Each large seam of a robot arm is closed by an elastic band, which also has to come off for repairs. There are three such seams in an arm, so 12,000 bands a year.

- Seat: a round ring, 145 mm across and 11.2 mm wide.
- Datum: the shoulder on one side of the seat. It is 147 mm across, so it stands 1 mm over the seat. At two seams the other side is a loose sealing ring 12.3 mm away, which the band must press outwards with 65 to 100 N. At the third it is a fixed shoulder at 12.0 mm.
- To reach the seat the band is pulled over a barrel 150 mm across, by hand.
- It must stay put without glue.
- Surroundings: oil, welding dust, splashing water, 0 to 50 °C.

The band works as a seal and as a spring, so its length and hardness matter most. I mould it in NBR, which stands oil, at 40 Shore A.

It is 13 mm long. Between the shoulder and the loose ring it is squeezed by 0.7 mm, or 5%. With a stiffness of about 1.5 MPa over 1,070 mm² of section that would give some 86 N, in the middle of the range, if the whole section bore. But only the inner 1 mm of the wall rests on the shoulder, and over those 460 mm² the same sum gives 37 N. The true force lies between the two and may miss the 65 N. It must be measured on a first band, in a 12.3 mm gap with such a shoulder, and the mould's length corrected before bands are made in number: 0.1 mm more adds about a seventh. At the fixed seam the squeeze is 1 mm.

The inside is moulded at 143.3 mm, so on its 145 mm seat it is stretched by 1.2% and grips by itself until it is squeezed. The squeeze would widen a free band by 2.7%, so in the closed seam it pushes outwards instead, with some 6 N all round. Only friction at its two ends then keeps it in place. Dry, with 0.2 on the shoulder and 0.1 on the loose ring, which is of PTFE, that is 0.3 x 37 = 11 N at the least. With oil on both ends friction may drop to 0.05, which leaves 2 x 0.05 x 37 = 4 N, and the band could creep off its seat. So the first band must also be run oiled, in a turning joint. Over the 150 mm barrel it stretches by under 5%, which a hand can manage. The outside is 148 mm as moulded, which makes a wall of 2.35 mm, stout enough not to buckle under the edgewise squeeze. The section is a plain rectangle, so it fits either way round.

CAD program (FreeCAD, mm):

```python
"""Large band."""

import FreeCAD as App
import Part
from FreeCAD import Vector

BAND_STRETCH, BAND_OVER = 1.012, 1  # its stretch on the seat; how much longer it is moulded than the 12 mm between two fixed shoulders

r, band, band_t = 75, 12, 1.5
band_r = r - 1
seat_r = band_r - band_t


def ring(inside, outside, height):
    piece = Part.makeCylinder(outside / 2, height)
    return piece.cut(Part.makeCylinder(inside / 2, height))


result = ring(round(2 * seat_r / BAND_STRETCH, 1), 2 * band_r, band + BAND_OVER)
Part.show(result)
```
